The robot measures its pitch with an inertial sensor on top of the controller board, and that sensor should lie on the wheels' axle line. This part holds the board there.

Datum: the middle of the axle. Two aluminium profiles, 20 mm square, run along x at y = ±100, with their top faces 10 mm below the axle. They have T-slots that take M4 nuts anywhere along x. The board is 100 x 80 x 1.6 mm, with M3 holes at x = ±45, y = ±35, and weighs about 0.1 kg.

Cable clips on the profiles' top faces begin at x = ±100. Fuse holders on the rear profile's back face stand 5 mm higher than its top, so don't pass y = 110. Shake from the wheels must not make the sensor hum. Dry, warm air; 50 a year.

The board has to bridge 180 mm of air between the profiles without trembling. I fold a channel from 1.5 mm 5052 sheet, 120 mm wide and 220 mm long, with a lip 10 mm high along each side. The lips make it about 22 times as stiff as the flat sheet, at almost no extra mass.

Height is the other point. The shelf lies on the profiles, 10 mm below the axle. Standoffs 8 mm long, clinched flush into its underside, put the top of the 1.6 mm board 0.4 mm below the axle line, so the sensor sits on it.

The profile screws go through 4.5 mm holes at (±45, ±100), in line with the board's own holes. The board lies between the lips with 8.5 mm free on each side. Laser and two folds need no tooling.

CAD program (CadQuery, mm):

```python
"""Controller shelf. It sets the inertial sensor on the axle's line. The origin is in the shelf's underside, 10 below the middle of the axle."""

import cadquery as cq

SKIN_T = 1.5
CLEAR = {3: 3.4, 4: 4.5, 5: 5.5, 6: 6.6, 8: 9}  # clearance holes
STANDOFF_HOLE = 4.2
CROSS = 20
CROSS_Y = 100
BOARD_EDGE = 5
CONTROL_BOARD, BRIDGE_W, BRIDGE_HOLE_X = (100, 80), 120, 45


def corners(w, h):
    return [(x * w / 2, y * h / 2) for x in (-1, 1) for y in (-1, 1)]


def board_holes(size):
    return corners(size[0] - 2 * BOARD_EDGE, size[1] - 2 * BOARD_EDGE)


def channel(width, height, t, length):
    """A sheet channel along y, open at the top, bent at an inner radius of one thickness."""
    inside = (
        cq.Workplane("XY", origin=(0, 0, t))
        .box(width - 2 * t, length, height - t, centered=(True, True, False))
        .edges("|Y and <Z")
        .fillet(t)
    )
    return (
        cq.Workplane("XY")
        .box(width, length, height, centered=(True, True, False))
        .edges("|Y and <Z")
        .fillet(2 * t)
        .cut(inside)
    )


BRIDGE_HOLES = corners(2 * BRIDGE_HOLE_X, 2 * CROSS_Y)

shelf = (
    channel(BRIDGE_W, 10, SKIN_T, 2 * CROSS_Y + CROSS)
    .faces("<Z")
    .workplane(origin=(0, 0, 0))
    .pushPoints(BRIDGE_HOLES)
    .hole(CLEAR[4])
    .faces("<Z")
    .workplane(origin=(0, 0, 0))
    .pushPoints(board_holes(CONTROL_BOARD))
    .hole(STANDOFF_HOLE)
)

result = shelf
```
